The outer skin of a grill's lid, between two end plates that take their profile from it. Here y runs to the rear from the grill's centre, z up from the firebox's top edge.

- The end plates stand 676 mm apart over their outer faces. Their rims, up to 27 mm deep, lap over the skin's ends and are joined to it.
- The lid turns on pins at y 136, z 95, and opens 88 degrees to the rear.
- Shut, it stands in front of the firebox, whose front is at y −234, and begins at about z 3.
- The rear wall rises to z 160 at y 234 and leans in to z 185 at y 214. Fumes must leave above it.
- A warming rack reaches z 171 at y 205.
- Grip: two M6 screws at x ±242, z 61, with flat backing plates 90 mm wide and 64 mm tall.
- A thermometer with an M8 stem, readable by a standing cook.
- 200 K above the air; rain.

A single sheet of 0.8 mm DC01 steel, pierced, folded and rolled, spans the whole lid. It is 668 mm wide, so that it fits between the end plates, and is enamelled after it is spot-welded to them, because enamel would not survive the spots.

The front stays flat up to z 95, since the grip's backing plates reach z 93. Above it the sheet curves back in radii from about 50 to 720 mm, which suit rolling and stiffen it. One 12 mm flat interrupts the curve, at 49 degrees to the horizontal: there the thermometer sits square and faces the cook.

The rear edge stops at z 200, 15 mm above the rear wall, and leaves the gap for the fumes. It swings 141 mm from the pins. The wall's top is 119 mm from them, and the wall beside the fully opened edge 133 mm, so the lid opens freely.

The lower front edge turns in about 29 mm for stiffness. The grip's holes are 7.1 mm and the thermometer's 9 mm, before enamel.

CAD program (CadQuery, mm):

```python
"""Lid skin."""

import math
import cadquery as cq

HALF_W = 338
T = 0.8
M6_HOLE = 6.6
ENAMEL_T = 0.25
FIRED_M6_HOLE = M6_HOLE + 2 * ENAMEL_T  # a hole that the enamel narrows
RIM_R = 3
LID_FRONT = -240
LID_Z = 3
DIAL_SEAT = 12  # a short flat under the thermometer
LID_STEPS = [(92, 54, -28), (1, 378, -13), (DIAL_SEAT, 378, -9), (1, 50, -26), (1, 720, -24), (1, 53, -80), (55, 88, -138), (24, 28, 80)]
LID_LOW = [(-210, -10), (260, -10), (260, 200), (-100, 200), (-210, 60)]  # here the ends have a narrow rim and no skin
FRONT_R = 6
BACK_R = 40
HANDLE_Z = 61
POST_X = 242
DIAL_HOLE = 9
BOTH = (1, -1)


def lid_runs():
    """Each step's line start, line end and arc end, and the heading after the last arc."""
    runs = []
    y, z, heading = LID_FRONT, LID_Z, 90
    for straight, radius, turn in LID_STEPS:
        a, b = math.radians(heading), math.radians(heading + turn)
        start = (y, z)
        end = (y + straight * math.cos(a), z + straight * math.sin(a))
        r = math.copysign(radius, turn)
        y = end[0] + r * (math.sin(b) - math.sin(a))
        z = end[1] + r * (math.cos(a) - math.cos(b))
        heading += turn
        runs.append((start, end, (y, z)))
    return runs, math.radians(heading)


def lid_outline():
    runs, heading = lid_runs()
    outline = cq.Workplane("YZ").moveTo(LID_FRONT, LID_Z + FRONT_R)
    for _, end, arc_end in runs:
        outline = outline.lineTo(*end).tangentArcPoint(arc_end, relative=False)

    # the back corner, rounded where the last line meets the bottom
    y, z = runs[-1][2]
    corner = y + (LID_Z - z) / math.tan(heading)
    setback = BACK_R * math.tan((math.pi + heading) / 2)
    return (
        outline.lineTo(corner - setback * math.cos(heading), LID_Z - setback * math.sin(heading))
        .tangentArcPoint((corner - setback, LID_Z), relative=False)
        .lineTo(LID_FRONT + FRONT_R, LID_Z)
        .tangentArcPoint((LID_FRONT, LID_Z + FRONT_R), relative=False)
        .close()
    )


def dial_place():
    (y0, z0), (y1, z1), _ = lid_runs()[0][[step[0] for step in LID_STEPS].index(DIAL_SEAT)]
    return cq.Plane(
        origin=(0, (y0 + y1) / 2, (z0 + z1) / 2),
        xDir=(1, 0, 0),
        normal=(0, z0 - z1, y1 - y0),
    )


length = HALF_W - RIM_R - 1
inside = lid_outline().offset2D(-2 * T).extrude(length, both=True)
low = cq.Workplane("YZ").polyline(LID_LOW).close().extrude(length, both=True)
handle_holes = (
    cq.Workplane("XZ", origin=(0, LID_FRONT, 0))
    .pushPoints([(s * POST_X, HANDLE_Z) for s in BOTH])
    .circle(FIRED_M6_HOLE / 2)
    .extrude(3, both=True)
)
dial_hole = (
    cq.Workplane(dial_place())
    .workplane(offset=-T)
    .circle(DIAL_HOLE / 2)
    .extrude(3, both=True)
)

skin = (
    lid_outline()
    .offset2D(-T)
    .extrude(length, both=True)
    .cut(inside)
    .cut(low)
    .cut(handle_holes)
    .cut(dial_hole)
)

result = skin
```
